This part closes the underside and bow of a tracked robot's watertight hull. We need 100 a year. Datum: x forward from the rear panel, y from the centreline, z up from the ground.

- Fits between two side plates of 3 mm stainless steel 304, 404 mm apart.
- Outer face runs from x 2 to 790 at z 100, up to x 900, z 225, then vertically to z 300, where the upper shell meets it.
- Cross walls stand on it at x 300 and 580. A 12 kg battery sits between them; jolts reach 3 g.
- Four equipment posts with 8 mm spigots stand at x 628 and 772, y ±138.
- Six 10 mm threaded bosses for a cover sit on the bow's slope, 22 and 144 mm up from its lower corner, at y 0 and ±162.
- Between them a forearm must pass: at least 90 × 280 mm.
- Mud, stones and disinfectant reach the outside.

The floor and bow can be one sheet, which leaves no seam at the corner that hits the ground first. I laser-cut it from 3 mm stainless steel 304, like the sides, so the edges weld evenly and disinfectant does not rust them.

Two bends, of 49° and 41°, form the bow. Their inside radius is 4 mm.

The battery at 3 g presses with 350 N. Over the 280 mm between the cross walls that gives 350 × 280 / 8 / (404 × 3² / 6) = 20 MPa, so the sheet needs no ribs.

The access opening is 98 × 300 mm with 12 mm corners. The boss holes are 10.2 mm and keep more than 13 mm from the bends, so folding does not pull them oval. The posts get 8.2 mm holes, which place them for welding without a jig.

CAD program (CadQuery, mm):

```python
"""Hull floor."""

import math
import cadquery as cq


def grid(xs, ys):
    return [(x, y) for x in xs for y in ys]


HULL_HALF, WALL, WALL_BEND = 205, 3, 4
HULL_INSIDE = HULL_HALF - WALL
FLOOR_Z = 100
PANEL_T = 2
NOSE_X = 900
BOW_X, BOW_Z, SEAM_Z = 790, 225, 300
BOW_HATCH, BOW_HATCH_HALF, BOW_LAP = (34, 132), 150, 24  # the access opening: its span up the bow's slope, its half width, and the cover's lap round it
BOW_SCREWS = grid((BOW_HATCH[0] - BOW_LAP / 2, BOW_HATCH[1] + BOW_LAP / 2), (-BOW_HATCH_HALF - BOW_LAP / 2, 0, BOW_HATCH_HALF + BOW_LAP / 2))
DECK_BOSS_D = 10
POSTS = grid((628, 772), (-138, 138))

BOW_PLANE = cq.Plane(
    origin=(BOW_X, 0, FLOOR_Z),
    xDir=(NOSE_X - BOW_X, 0, BOW_Z - FLOOR_Z),
    normal=(BOW_Z - FLOOR_Z, 0, BOW_X - NOSE_X),
)

# the inner corners of the two bends
slope = math.atan2(BOW_Z - FLOOR_Z, NOSE_X - BOW_X)
low_inner = (BOW_X - WALL * math.tan(slope / 2), FLOOR_Z + WALL)
high_inner = (NOSE_X - WALL, BOW_Z + WALL * math.tan((math.pi / 2 - slope) / 2))

floor = (
    cq.Workplane("XZ", origin=(0, HULL_INSIDE, 0))
    .polyline([
        (PANEL_T, FLOOR_Z),
        (BOW_X, FLOOR_Z),
        (NOSE_X, BOW_Z),
        (NOSE_X, SEAM_Z),
        (NOSE_X - WALL, SEAM_Z),
        high_inner,
        low_inner,
        (PANEL_T, FLOOR_Z + WALL),
    ])
    .close()
    .extrude(2 * HULL_INSIDE)
)
for (x, z), radius in (
    ((BOW_X, FLOOR_Z), WALL_BEND + WALL),
    (low_inner, WALL_BEND),
    ((NOSE_X, BOW_Z), WALL_BEND + WALL),
    (high_inner, WALL_BEND),
):
    floor = floor.edges(cq.selectors.NearestToPointSelector((x, 0, z))).fillet(radius)

# the posts' spigots
spigots = cq.Workplane("XY", origin=(0, 0, FLOOR_Z)).pushPoints(POSTS).circle(8.2 / 2).extrude(5, both=True)

hatch = (
    cq.Workplane(BOW_PLANE)
    .center(sum(BOW_HATCH) / 2, 0)
    .placeSketch(cq.Sketch().rect(BOW_HATCH[1] - BOW_HATCH[0], 2 * BOW_HATCH_HALF).vertices().fillet(12))
    .extrude(5, both=True)
)
screws = cq.Workplane(BOW_PLANE).pushPoints(BOW_SCREWS).circle((DECK_BOSS_D + 0.2) / 2).extrude(5, both=True)

result = floor.cut(spigots).cut(hatch).cut(screws)
```
